This part closes the end of a gantry's wheel truck. Datum: the middle of the rail's top, x outboard, z up.

- The truck's two side plates are 8 mm thick, 176 mm apart over their outsides, and start at z = −30. Its deck's top is at z = 355.
- An outboard drive housing adjoins: its roof slopes from x = 88, z = 328 to x = 195, z = 295, and its outer cover is flush with x = 195.
- The rail head is 56 mm wide and passes underneath.
- A rail scraper is held by two M6 screws at x = ±25, z = 38, in upright slots.
- At the track's end a rubber buffer, 50 mm across, strikes at x = 0, z = 100. With its motors' rotors the gantry has some 40 J at full speed, shared by two trucks.

We build 160 a year, for a hall full of sparks and scale.

One flat plate can close both the truck and its drive housing, so the outline simply follows them: 283 mm wide at the bottom, sloping with the roof, then 176 mm wide up to the deck. It is laser-cut from 8 mm S235 and welded over the ends of the side plates.

The notch for the rail is 72 mm wide and reaches 4 mm above the rail's top. That leaves 8 mm on each side of the head. Its corners have a 4 mm radius.

The buffer sets the strength. If 20 J are absorbed over 10 mm, the peak is about 4 kN. A strip only 100 mm wide, spanning the 160 mm between the side plates, then sees about 150 MPa, below the 235 MPa at which the steel yields.

The two scraper holes are tapped M6 through the plate, so the scraper can be changed from outside.

The part in build123d (millimetres):

```python
"""Truck end, drawn lying flat: x and the origin are the brief's, y is the brief's z (up), and the thickness runs along z."""

from functools import cache
from build123d import *

RAIL_HEAD_W = 56
TRUCK_W = 176
TRUCK_T = 8
TRUCK_LOW = -30
DECK_Z = 355
WING_X = 195
WING_HIGH = 328
WING_LOW = 295
SCRAPER_SCREWS = [(-25, 38), (25, 38)]
UP = (0, 0, 1)
RIGHT = (1, 0, 0)
BACK = (0, 1, 0)
ORIGIN = (0, 0, 0)
CUT = Mode.SUBTRACT
STANDING = (Align.CENTER, Align.CENTER, Align.MIN)


def facing(point, way, across=None):
    """The place at a point whose z runs along way, and whose x runs along across."""
    return Plane(Vector(point), across or (BACK if abs(way[0]) == 1 else RIGHT), way).location


def pad(width, height, thickness, radius=0, at=ORIGIN, way=UP, mode=Mode.ADD):
    """A rectangle about a point, with round corners, extruded along way."""
    with BuildSketch(Plane(facing(at, way))) as section:
        RectangleRounded(width, height, radius) if radius else Rectangle(width, height)
    extrude(section.sketch, thickness, dir=way, mode=mode)


def slab(outline, thickness, plane=Plane.XY, mode=Mode.ADD):
    with BuildSketch(plane) as section:
        Polygon(*outline, align=None)
    extrude(section.sketch, thickness, dir=plane.z_dir, mode=mode)


def rods(diameter, length, points=(ORIGIN,), way=UP, mode=Mode.ADD):
    with Locations(*[facing(point, way) for point in points]):
        Cylinder(diameter / 2, length, align=STANDING, mode=mode)


def holes(diameter, depth, points=(ORIGIN,), way=UP):
    rods(diameter, depth, points, way, CUT)


@cache
def make_truck_end():
    half = TRUCK_W / 2
    with BuildPart() as end:
        slab([(-half, TRUCK_LOW), (WING_X, TRUCK_LOW), (WING_X, WING_LOW), (half, WING_HIGH), (half, DECK_Z), (-half, DECK_Z)], TRUCK_T)
        pad(RAIL_HEAD_W + 16, 2 * (4 - TRUCK_LOW), TRUCK_T, 4, (0, TRUCK_LOW), mode=CUT)
        holes(6, TRUCK_T, SCRAPER_SCREWS)
    return end.part


result = make_truck_end()
```
